When a child lifts this toy robot by the back of its head, the head's lower shell passes all 30 N from the handle to the neck. Measured from the head's axis at the seam, with y to the rear, the upper shell has a 170 mm rim with an inner step 168.2 across and 2.2 high, and posts ending at (±18, −18), 20 up, and (±52, 38), 3 up; a hand slot, 72 by 20, is centred 54 behind the axis. A neck spool with a 37 mm face bolts on 52 below, at three points on a 13 mm radius, one of them straight behind, round a 12 mm cable hole. A 5 mm lamp with a 5.8 mm flange sits 52 ahead, its flange 16 above the seam. The pull acts about 75 behind the axis; 200,000 a year.

30 N at 75 mm bends the neck joint with 2.25 N m, and the three spool screws sit on a radius of only 13. A plain 2.2 mm floor would flex round them. A ring-shaped rib therefore joins the three screw posts, and three stays fan out from it toward the handle, as far as the neck's sloping wall, about 35 from the axis. They are 1.6 thick at the free edge, with 0.45 radii at their roots.

The shell is moulded in ABS and parted at its rim. A ring, 167.2 across and 2 high, locates the upper shell with 1 mm of play for uneven shrinkage. Four bosses with screw wells from below rise to its posts.

A slotted post carries the lamp at its height and lets the leads out sideways. Outside, a mouth panel stands 1.2 proud and a bead 4.5 high runs under the rim.

CAD program (FreeCAD, mm):

```python
"""Jaw."""

import math
import FreeCAD as App
import Part
from FreeCAD import Vector


def tan(degrees):
    return math.tan(math.radians(degrees))


def polar(radius, degrees):
    return radius * math.cos(math.radians(degrees)), radius * math.sin(math.radians(degrees))


def rect(x0, x1, y0, y1, r=0):
    return [(x0, y0, r), (x1, y0, r), (x1, y1, r), (x0, y1, r)]


def both_sides(half):
    """Corners of the +x half, followed by their mirror images."""
    return [*half, *((-x, y, r) for x, y, r in reversed(half) if x)]


WALL = 2.2  # all shells
DRAFT = 1
RIB = 1.6  # at its free edge
RIB_DRAFT = 0.6
ROOT_R = 0.45
CEMENT = 0.1
LIP_H = 2
PILOT = 2.3
CLEAR = 3.2
SCREW_HEAD = 6.4
POST_D = 6
WELL_D = 9.4
SHELF = 2.5
NECK_TOP = 210
HEAD_Z = 262
HEAD_D = 170
JAW = [(-30, 12, 0), (HEAD_D / 2 + 0.6, 12, 0), (HEAD_D / 2 - 0.5, -9, 9), (44, -27, 36), (33.5, NECK_TOP - HEAD_Z, 2), (-30, NECK_TOP - HEAD_Z, 0)]
MOUTH, MOUTH_PROUD = both_sides([(30, -69, 2), (17, -32, 3)]), 1.2
MOUTH_FRONT = both_sides([(45, 0, 0), (45, 20, 0), (0, 43, 28)])  # seen from ahead, z down: its lower edge is blunt
RIM_BAND = 4.5  # a bead round the jaw, under the seam
HANDLE = rect(-36, 36, 44, 64, 9)
SPOOL_SCREW_R, SPOOL_POST_H, NECK_STAYS = 13, 9, (-30, 0, 30)
SPOOL_SCREWS = [polar(SPOOL_SCREW_R, a) for a in (90, 210, 330)]
JAW_H = -JAW[-1][1]
HEAD_REBATE, HEAD_LIP_PLAY = HEAD_D - 1.8, 1  # room for the two shells to shrink differently
HEAD_SCREWS = {20: [(side * 18, -18) for side in (1, -1)], 3: [(side * 52, 38) for side in (1, -1)]}
LAMP_AT, LAMP_Z = (0, -52), 18
ORIGIN, X_AXIS, Z_AXIS = Vector(0, 0, 0), Vector(1, 0, 0), Vector(0, 0, 1)


def outline(corners, inset=0, z=0):
    """A closed wire through corners (x, y, radius), moved inward by inset."""
    points = [Vector(x, y, z) for x, y, _ in corners]
    hand = math.copysign(1, sum(a.cross(b).z for a, b in zip(points, points[1:] + points[:1])))
    bends = []
    for k, corner in enumerate(points):
        come = (corner - points[k - 1]).normalize()
        go = (points[(k + 1) % len(points)] - corner).normalize()
        turn = math.atan2(come.cross(go).z, come.dot(go))
        left = Z_AXIS.cross(come + go).normalize()
        point = corner + left * (hand * inset / math.cos(turn / 2))
        r = corners[k][2] and max(corners[k][2] - inset * hand * math.copysign(1, turn), 0.3)
        reach = r * abs(math.tan(turn / 2))
        bends.append((point - come * reach, point + left * math.copysign(r / math.cos(turn / 2) - r, turn), point + go * reach))
    edges = []
    for bend, after in zip(bends, bends[1:] + bends[:1]):
        if (bend[0] - bend[2]).Length > 1e-6:
            edges.append(Part.Arc(*bend).toShape())
        edges.append(Part.LineSegment(bend[2], after[0]).toShape())
    return Part.Wire(edges)


def block(corners, z0, z1, inset=0, draft=DRAFT):
    """The outline at z0, drawn to z1 and narrowing by the draft."""
    return Part.makeLoft([outline(corners, inset, z0), outline(corners, inset + abs(z1 - z0) * tan(draft), z1)], True, True)


def upright(corners, inset=0):
    """The outline as a face on the XZ plane."""
    return Part.Face(outline(corners, inset)).rotated(ORIGIN, X_AXIS, 90)


def peg(d, z0, z1, at=(0, 0), draft=0):
    """Round, d across at z0, narrowing toward z1 by the draft (widening if that is negative)."""
    base, h = Vector(*at, z0), z1 - z0
    return Part.makeCone(d / 2, d / 2 - h * tan(draft), h, base) if draft else Part.makeCylinder(d / 2, h, base)


def rib(x0, x1, y0, y1, tip, root):
    """A wall of these sizes at its free edge, thickening toward its root."""
    return block(rect(x0, x1, y0, y1), tip, root, draft=-RIB_DRAFT)


def turned(profile, inset=0):
    """The outline (radius, z, corner radius) turned about z; corners beyond the axis are cut off."""
    face = upright(profile, inset)
    if min(r for r, _, _ in profile) < 0:
        face = face.common(Part.makeBox(200, 2, 400, Vector(0, -1, -200))).Faces[0]
    return face.revolve(ORIGIN, Z_AXIS, 360)


def one(shape):
    """The single solid that a boolean leaves."""
    return max(shape.removeSplitter().Solids, key=lambda s: s.Volume)


def middle(edge):
    return edge.valueAt(edge.getParameterByLength(edge.Length / 2))


def inside_corners(part, above):
    """The edges, from that height up, at which two faces meet in a sharp inside corner."""
    corners = []
    for edge in part.Edges:
        point = middle(edge)
        if point.z <= above:
            continue
        faces = part.ancestorsOfType(edge, Part.Face)
        a, b = [face.normalAt(*face.Surface.parameter(point)).normalize() for face in (faces[0], faces[-1])]
        # across an inside corner, the step from one normal to the other lands in material
        if a.cross(b).Length > 0.7 and part.isInside(point + (a - b) * 0.01, 1e-6, False):
            corners.append(edge)
    return corners


def posts(spots, tip, root, d=POST_D):
    return [peg(d, tip, root, at, -RIB_DRAFT) for at in spots]


def pilots(spots, mouth, floor, d=PILOT):
    return [peg(d, mouth, floor, at, RIB_DRAFT) for at in spots]


def wells(spots, top, foot=0):
    """Counterbores from outside a shell, down to the shelf that a screw's head bears on."""
    return [s for at in spots for s in (peg(SCREW_HEAD, foot + SHELF, top, at, -RIB_DRAFT), peg(CLEAR, foot - 1, foot + SHELF + 1, at))]


def clipped(solids, form):
    return [one(s.common(form)) for s in solids]


def head_form(inset=0):
    """The jaw, lying on its rim, with the slot of the carrying handle."""
    dome = turned([(r, -z, bend) for r, z, bend in JAW], inset)
    dome = dome.common(Part.makeBox(198, 198, 99, Vector(-99, -99, 0)))
    return one(dome.cut(block(HANDLE, 60, -1, -inset - 1.5, draft=1.5)))


def ring(outer, inner, z0, z1, at=(0, 0)):
    return one(peg(outer, z0, z1, at).cut(peg(inner, z0, z1, at)))


def neck_ribs():
    """A ring through the spool's posts and a fan of stays toward the handle, by which the whole robot is carried"""
    top = JAW_H - SPOOL_POST_H
    hoop = one(peg(2 * SPOOL_SCREW_R + RIB, top, 60, draft=-RIB_DRAFT).cut(peg(2 * SPOOL_SCREW_R - RIB, top, 60, draft=RIB_DRAFT)))
    return [hoop, *(rib(-RIB / 2, RIB / 2, SPOOL_SCREW_R, 45, top, 60).rotated(ORIGIN, Z_AXIS, turn) for turn in NECK_STAYS)]


def jaw():
    """Lying on its rim, so that z points down the neck."""
    front = upright(MOUTH_FRONT).extrude(Vector(0, -80, 0))
    mouth = one(one(block(MOUTH, 0, 50).common(front)).common(head_form(-MOUTH_PROUD)))
    bead = turned([(HEAD_D / 2 - 1.8, 0, 0), (HEAD_D / 2 + 0.4, 0, 0), (HEAD_D / 2 + 0.2, RIM_BAND, 0.8), (HEAD_D / 2 - 1.8, RIM_BAND, 0)])
    part = head_form().multiFuse([mouth, bead]).removeSplitter()
    part = part.cut(head_form(WALL)).removeSplitter()

    inside = [s for foot, spots in HEAD_SCREWS.items() for s in posts(spots, -foot, 60, WELL_D)]
    inside += posts(SPOOL_SCREWS, JAW_H - SPOOL_POST_H, 60)
    inside += neck_ribs()
    inside.append(peg(8.6, -LAMP_Z, 60, LAMP_AT, -RIB_DRAFT))
    form = one(head_form(WALL / 2 + 0.3).fuse(peg(150, -30, 1)))
    lip = ring(HEAD_REBATE - HEAD_LIP_PLAY, HEAD_D - 2 * WALL + 0.05, -LIP_H, 0)
    part = part.multiFuse([lip, *clipped(inside, form)]).removeSplitter()

    holes = [s for foot, spots in HEAD_SCREWS.items() for s in wells(spots, 60, -foot)]
    holes += pilots(SPOOL_SCREWS, JAW_H - SPOOL_POST_H - 1, JAW_H + 1)
    holes += [
        peg(12, JAW_H - 4, JAW_H + 1),
        peg(5.8 + CEMENT, -LAMP_Z, 2 - LAMP_Z, LAMP_AT),
        peg(5, -LAMP_Z, 21.5, LAMP_AT, RIB_DRAFT),
        block(rect(-1.7, 1.7, 0, 8), -LAMP_Z - 1, 9 - LAMP_Z).translated(Vector(*LAMP_AT, 0)),
    ]
    part = one(part.cut(holes))
    return one(part.makeFillet(ROOT_R, inside_corners(part, JAW_H - SPOOL_POST_H - 0.1)))


result = jaw().mirror(ORIGIN, Z_AXIS)
Part.show(result)
```
